- Job: the upright plate of a steering knuckle on a field robot. It joins a wheel hub to the two horizontal plates that turn on the kingpins.
- Datum: the wheel's axis and the hub's mounting face. The kingpin axis is vertical, 65 mm inboard of that face.
- Hub housing: spigot 89.8 mm across and 10 long, flange 136 across and 12 thick, four M10 x 25 screws on a 112 mm circle at 45 degrees. The drive shaft runs through the middle.
- Horizontal plates: inner faces 73 mm above and below the axis, 100 mm wide where they meet this part.
- Load: 3.1 kN of wheel load acting 83 mm outboard of the face, 1.5 kN of drive or braking force, and jolts.
- Mud and water.
- Quantity: 60 a year.

This is a short, heavily loaded plate that must weld well, so it is 12 mm S355 cut by laser. The thickness also gives the M10 screws 1.2 diameters of thread: 25 mm less the 12 mm flange leaves 13, just through the plate. Threads are tapped after welding, so heat and spatter can't spoil them.

The plate is 146 mm high, to fill the space between the horizontal plates, and 100 wide at its ends to match them. It widens to 120 in the middle, because the 90 mm bore for the spigot would otherwise leave only 5 mm a side; now it leaves 15. The corners of the wide part are rounded to 20 mm. The hub's flange is bolted flat over the bore and stiffens the plate there.

The part in CadQuery (millimetres):

```python
"""Knuckle web, drawn lying flat: y is up, z runs outward along the wheel's axis, and the hub's mounting face is at z = 12."""

import cadquery as cq

HUB_PILOT = 90
HUB_PCD = 112
YOKE_Z = 70
PLATE = 12
BUSH_FLANGE = 2
THRUST_SHIM = 2
FACING_T = 1
EAR_Z = YOKE_Z + BUSH_FLANGE + THRUST_SHIM - FACING_T

result = (
    cq.Workplane("XY")
    .polyline(
        [
            (50, -EAR_Z),
            (60, -EAR_Z + 14),
            (60, EAR_Z - 14),
            (50, EAR_Z),
            (-50, EAR_Z),
            (-60, EAR_Z - 14),
            (-60, -EAR_Z + 14),
            (-50, -EAR_Z),
        ]
    )
    .close()
    .extrude(PLATE)
    .edges("|Z and (>X or <X)")
    .fillet(20)
    .faces(">Z")
    .workplane(origin=(0, 0, PLATE))
    .hole(HUB_PILOT)
    .polarArray(HUB_PCD / 2, 45, 360, 4)
    .hole(10)
)
```
